- The hand's contact with the steel lever of a quarter-turn gas valve, worked with gloves in a clean room.
- Datum: the valve stem's axis, and the lever's underside there.
- Lever: 3 mm sheet. A 14 mm wide strip climbs 21.5 mm between 14.5 and 26 mm from the axis, then runs level. At 29 mm it steps out to a wider blade, 19.5 mm wide at 50 mm out, which tapers to 11.6 mm where its rounded end begins, and reaches 83.5 mm out.
- Room: on the tightest line, a regulator begins 93 mm from the axis at the handle's height.
- Load: 50 N in use and 150 N from a careless push, in any direction. It must not slide off or turn on the steel.
- No bare steel edge under the fingers, and no gap that holds dirt. Wiped clean.
- 1,000 a year.

Gloved fingers need a thick, round-edged handle, and a wipe-clean surface rules out a slipped-on sleeve with a gap at its mouth. So PVC is moulded straight onto the steel.

It covers the blade by 1.5 mm on every side, which makes the 3 mm sheet a 6 mm handle. Its edges are rounded by 2 mm; over the steel's corners that still leaves 1.3 mm of plastic.

In plan it follows the blade: 22.5 mm at its widest, 50 mm out, then tapering to a round tip at 85 mm. That stays 8 mm short of the nearest regulator.

The grip doesn't stop at the blade. It runs on down the crank to 20 mm from the axis, so plastic lies behind the steps at 29 mm and can't be pulled off over them. The flat blade keeps it from turning.

A 150 N push on 20 mm of the steel's edge presses the plastic with 150 / 60 mm² = 2.5 MPa.

CAD program (CadQuery, mm):

```python
"""Lever grip. Moulded over the lever's handle and the top of its crank."""

import math
import cadquery as cq


class LEVER:
    t = 3
    r = 4
    w = 14
    crank = (14.5, 26)
    rise = 21.5
    blade = 29


class GRIP:
    start = 20
    lip = 9
    l = 85
    wall = 1.5
    swell = 24
    widest = 22.5
    widest_at = 50
    tip = 12
    edge = 2


def polar(r, angle, centre=(0, 0)):
    return (centre[0] + r * math.cos(math.radians(angle)), centre[1] + r * math.sin(math.radians(angle)))


def folded(width, t, r, *middle):
    """A sheet along its middle line, with the inside radius r at each bend."""
    ways = [math.atan2(b[1] - a[1], b[0] - a[0]) for a, b in zip(middle, middle[1:])]
    sides = {1: [], -1: []}
    bends = []
    for point, before, after in zip(middle, ways[:1] + ways, ways + ways[-1:]):
        bend = math.remainder(after - before, math.tau)
        for side, points in sides.items():
            corner = polar(side * t / 2 / math.cos(bend / 2), math.degrees(before + bend / 2) + 90, point)
            points.append(corner)
            if bend:
                bends.append((corner, r if side * bend > 0 else r + t))
    sheet = (
        cq.Workplane("XZ", origin=(0, width / 2, 0))
        .polyline(sides[1] + sides[-1][::-1])
        .close()
        .extrude(width)
    )
    for (x, z), radius in bends:
        sheet = sheet.edges(cq.selectors.NearestToPointSelector((x, 0, z))).fillet(radius)
    return sheet


def grip_outline():
    g = GRIP
    neck, start = LEVER.w / 2 + g.wall, LEVER.crank[0] + LEVER.t
    plan = (
        cq.Workplane("XY")
        .moveTo(-start, neck)
        .lineTo(-g.swell, neck)
        .threePointArc((-g.widest_at, g.widest / 2), (-g.l, g.tip / 2))
        .lineTo(-g.l, -g.tip / 2)
        .threePointArc((-g.widest_at, -g.widest / 2), (-g.swell, -neck))
        .lineTo(-start, -neck)
        .close()
        .val()
    )
    for x, r in ((-g.swell, g.widest), (-g.l, g.tip / 2)):
        plan = plan.fillet2D(r, [v for v in plan.Vertices() if abs(v.X - x) < 1e-5])
    return cq.Workplane(obj=plan).toPending()


LEVER_LINE = [(x, LEVER.t / 2 + z)
              for x, z in ((-LEVER.crank[0], 0), (-LEVER.crank[1], LEVER.rise), (-2 * GRIP.l, LEVER.rise))]


def make_lever():
    """The lever's crank and blade."""
    g = GRIP
    beside_blade = (
        cq.Workplane("XY")
        .box(LEVER.blade, 2 * g.widest, g.l, centered=(False, True, False))
        .translate((-LEVER.blade, 0, 0))
    )
    strip = (
        cq.Workplane("XY")
        .box(g.widest_at, LEVER.w, g.l, centered=(False, True, False))
        .translate((-g.widest_at, 0, 0))
    )
    return (
        grip_outline()
        .offset2D(-g.wall)
        .extrude(g.l)
        .cut(beside_blade)  # its shoulders key the grip
        .union(strip)
        .intersect(folded(2 * g.widest, LEVER.t, LEVER.r, *LEVER_LINE))
    )


g = GRIP
part = (
    folded(2 * g.widest, LEVER.t + 2 * g.wall, LEVER.r - g.wall, *LEVER_LINE)
    .intersect(grip_outline().extrude(g.l))
    .edges("not (|Z or (|Y exc <X))")
    .fillet(g.edge)
)

# its lower lip ends square
far = (-g.start - 4 * LEVER.rise, g.lip - 4 * (LEVER.crank[1] - LEVER.crank[0]))
kept = (
    cq.Workplane("XZ", origin=(0, g.widest, 0))
    .polyline([(-g.start, g.lip), (-g.start, g.l), (far[0], g.l), far])
    .close()
    .extrude(2 * g.widest)
)

result = part.intersect(kept).cut(make_lever())
```
